A duct crawler looks out through its box wall, 1.52 mm thick, and this part frames, guards and seals the lens. Measured inward from the wall's outer face, a nut with M32 × 1 thread lies from 1.5 to 6.3 mm behind it, and the wall's opening is 32.3 mm. The lens head is 17 mm across and 6.5 mm long; its barrel ends 0.3 mm inside that face, and the glass bulges 1 mm further out. A flat rubber ring, 36.2 × 41 mm and 1 mm thick, goes against the wall and should be squeezed to 0.8 mm. The part is fitted from outside, with the nut already in the box. In use it may take the crawler's whole push, some 30 N, against an obstacle, in dust and splashes. Each year 300 are made.

Everything here is round about the lens, so the part is turned, from black acetal rod. It doesn't scratch ducts, doesn't rust and gives few reflections.

An M32 × 1 spigot reaches through the wall into the nut. Just above the thread, a 36 mm land, 0.8 mm high, seats on the wall inside the rubber. The rubber is squeezed by 20% and no more, however hard the bezel is tightened.

The lens passes a 17.2 mm hole. A 1.5 mm O-ring in a 19.4 mm groove seals it, also with 20% squeeze.

The rim is 43 mm across and stands 7 mm ahead of the glass, so obstacles meet plastic before glass. Its outer edge is rounded to 4 mm. A 32.4 mm bore leaves the lens a wide view. Two notches, 6 mm wide, in the step inside that bore take a blade key, since the rim is round and smooth.

The model, in CadQuery:

```python
"""Bezel; z = 0 is the face that bears on the rubber ring, 0.8 mm outside the wall's outer face, and z points outward."""

import cadquery as cq

LEAD = 0.4  # lead-in chamfer of the lens hole and the spigot
RUBBER_GAP = 0.8
BEZEL_D, BEZEL_H, BEZEL_BORE, BEZEL_OUTER_R, BEZEL_INNER_R = 43, 7, 32.4, 4, 1
BEZEL_STEP_Z, BEZEL_WELL_D, BEZEL_FLOOR_Z = 1.4, 28, -2.8
BEZEL_COLLAR_D, BEZEL_COLLAR_Z = 21.5, -1.5
NOTCH_W, NOTCH_SPAN, NOTCH_T, NOTCH_R = 6, 31.8, 1.2, 1.8  # a blade key screws the bezel in from outside
BEZEL_THREAD = 32
BEZEL_SPIGOT_L = 7.8
BEZEL_LAND_D = 36
LENS_HOLE = 17.2
LENS_GROOVE_D = 19.4
LENS_GROOVE_W = 2
LENS_GROOVE_Z = -6.3


def section(*points):
    """Half section of a turned shape, from (diameter, z) corners."""
    return cq.Workplane("XZ").polyline([(d / 2, z) for d, z in points]).close()


back, groove_top = -BEZEL_SPIGOT_L, LENS_GROOVE_Z + LENS_GROOVE_W
bezel = (
    section(
        (BEZEL_D, 0), (BEZEL_D, BEZEL_H), (BEZEL_BORE, BEZEL_H), (BEZEL_BORE, BEZEL_STEP_Z), (BEZEL_WELL_D, BEZEL_STEP_Z),
        (BEZEL_WELL_D, BEZEL_FLOOR_Z), (BEZEL_COLLAR_D, BEZEL_FLOOR_Z), (BEZEL_COLLAR_D, BEZEL_COLLAR_Z),
        (LENS_HOLE, BEZEL_COLLAR_Z), (LENS_HOLE, groove_top), (LENS_GROOVE_D, groove_top),
        (LENS_GROOVE_D, LENS_GROOVE_Z), (LENS_HOLE, LENS_GROOVE_Z), (LENS_HOLE, back + LEAD), (LENS_HOLE + 2 * LEAD, back),
        (BEZEL_THREAD - 2 * LEAD, back), (BEZEL_THREAD, back + LEAD), (BEZEL_THREAD, -RUBBER_GAP),
        (BEZEL_LAND_D, -RUBBER_GAP), (BEZEL_LAND_D, 0))
    .revolve(360, (0, 0, 0), (0, 1, 0))
    .faces(">Z").edges(cq.selectors.RadiusNthSelector(-1)).fillet(BEZEL_OUTER_R)
    .faces(">Z").edges(cq.selectors.RadiusNthSelector(0)).fillet(BEZEL_INNER_R)
)
notch = (
    cq.Workplane("XY", origin=(0, 0, BEZEL_STEP_Z))
    .rect(NOTCH_W, NOTCH_SPAN)
    .extrude(-NOTCH_T)
    .edges("|Z").fillet(NOTCH_R)
)

result = bezel.cut(notch)
```
